Two struts of a folding ring meet at a node and must fold at the same rate. Each ends in a toothed fitting, and the two roll on each other. This is one of the pair; 32 a year.

From the pivot axis:

- Pivot pin 5 mm, in a slot 6.2 mm wide.
- The strut is a tube 25 × 0.5 mm whose end stands 28 mm away.
- Partner: 28 mm between centres, module 2, 14 teeth to the full circle, tip radius 15.6, root radius 11.6, teeth thinned by 0.35.
- With the struts in line, the partner's nearest tooth is a quarter pitch off the line of centres, toward the side the struts fold to.
- Each strut folds 89.5°. The two pivot axes lie 11.25° out of parallel.
- Folded, another strut passes 13.5 mm from the pivot on the side away from the partner.
- Thrust 200 N, torque 0.2 N m, dry, in vacuum.

The fitting is an eye, a gear sector and a tube plug in one milled piece of 6061-T6.

The blade is 6 mm thick, for 0.2 mm of play in the slot, and its eye finishes at 5.03. At 200 N the pin bears on it with 6.7 MPa.

Six teeth are enough for the 89.5° roll. The one nearest the line of centres lies a quarter pitch to the other side of it from the partner's, so tooth meets gap. The rest of the rim stays at the 11.6 root radius: a full gear, at 15.6, would hit the strut that passes at 13.5.

The skewed axes bring the tips up to 3 × tan 11.25° = 0.6 mm closer at one edge. The tips have 28 − 15.6 − 11.6 = 0.8 mm of room. Each tooth is 0.35 mm thin, which gives 0.7 mm of backlash in all.

Paint would soon rub off the teeth and the eye. The partner is 6061-T6 too, and aluminium that rubs on aluminium, dry and in vacuum, galls and can seize. So the teeth, the blade's faces and the eye have 0.03 mm of hard anodising and 0.01 mm of bonded molybdenum disulphide film, in place of paint. Half of the anodising grows outward, so a face gains 0.015 + 0.01 = 0.025 mm. The blade is therefore milled 5.95 thick, the eye reamed 5.08 and the teeth cut 0.025 mm under on every face, to finish at the sizes given here. The spigot is masked for the glue. The partner's designer is asked for the same coats and allowances.

A 2 mm collar meets the tube's end at 28 mm. The 23.9 mm spigot beyond it is 16 mm long, hollow, and bonded inside the tube.

The part in CadQuery (millimetres):

```python
"""Mating gear lug."""

import math
import cadquery as cq

BOND = 0.05  # glue line between spigot and tube, on the radius
STRUT_D = 25
STRUT_T = 0.5
LUG_T = 6  # this, the teeth and the bore are finished sizes, over hard anodising and dry film
LUG_R = 8
LUG_NECK = 26
COLLAR = 2
PLUG = 16
LUG_BORE = 5.03  # reamed 5.08 before it is coated
MODULE_M, TEETH, BACKLASH = 2, 14, 0.7  # gear sectors; the play takes up the skew of the two pivot axes


def sin(degrees):
    return math.sin(math.radians(degrees))


def cos(degrees):
    return math.cos(math.radians(degrees))


def polar(radius, degrees, centre=(0, 0)):
    return (centre[0] + radius * cos(degrees), centre[1] + radius * sin(degrees))


def step(d, z0, z1):
    """One diameter of a round piece."""
    return cq.Workplane("XY", origin=(0, 0, z0)).circle(d / 2).extrude(z1 - z0)


def plug(z, tube, wall):
    """A collar and a hollow spigot that is bonded in a tube."""
    return (
        step(STRUT_D, z, z + COLLAR)
        .union(step(tube - 2 * wall - 2 * BOND, z, z + COLLAR + PLUG))
        .cut(step(tube - 2 * wall - 3, z + COLLAR + 1, z + COLLAR + PLUG))
    )


def tooth_flank(side):
    """Three points of an involute flank of the tooth on the x axis, from root to tip."""
    pitch = MODULE_M * TEETH / 2
    base = pitch * cos(20)

    def involute(radius):
        angle = math.acos(min(base / radius, 1))
        return math.degrees(math.tan(angle) - angle)

    half = 90 / TEETH - math.degrees(BACKLASH / 4 / pitch) + involute(pitch)
    return [polar(r, side * (half - involute(r))) for r in (base, pitch + 0.2 * MODULE_M, pitch + 0.8 * MODULE_M)]


phase = -0.25

left, right = tooth_flank(1), tooth_flank(-1)
tooth = (
    cq.Workplane("XZ")
    .lineTo(*right[0])
    .threePointArc(right[1], right[2])
    .lineTo(*left[2])
    .threePointArc(left[1], left[0])
    .close()
    .extrude(LUG_T / 2, both=True)
)

fitting = (
    cq.Workplane("XZ")
    .circle(MODULE_M * (TEETH / 2 - 1.2))
    .extrude(LUG_T / 2, both=True)
    .union(cq.Workplane("XY").box(2 * LUG_R, LUG_T, LUG_NECK, centered=(True, True, False)))
)
for k in range(-1, 5):
    fitting = fitting.union(tooth.rotate((0, 0, 0), (0, -1, 0), -90 + (k + phase) * 360 / TEETH))
fitting = fitting.cut(cq.Workplane("XZ").circle(LUG_BORE / 2).extrude(LUG_T, both=True))
fitting = fitting.union(plug(LUG_NECK, STRUT_D, STRUT_T))

result = fitting
```
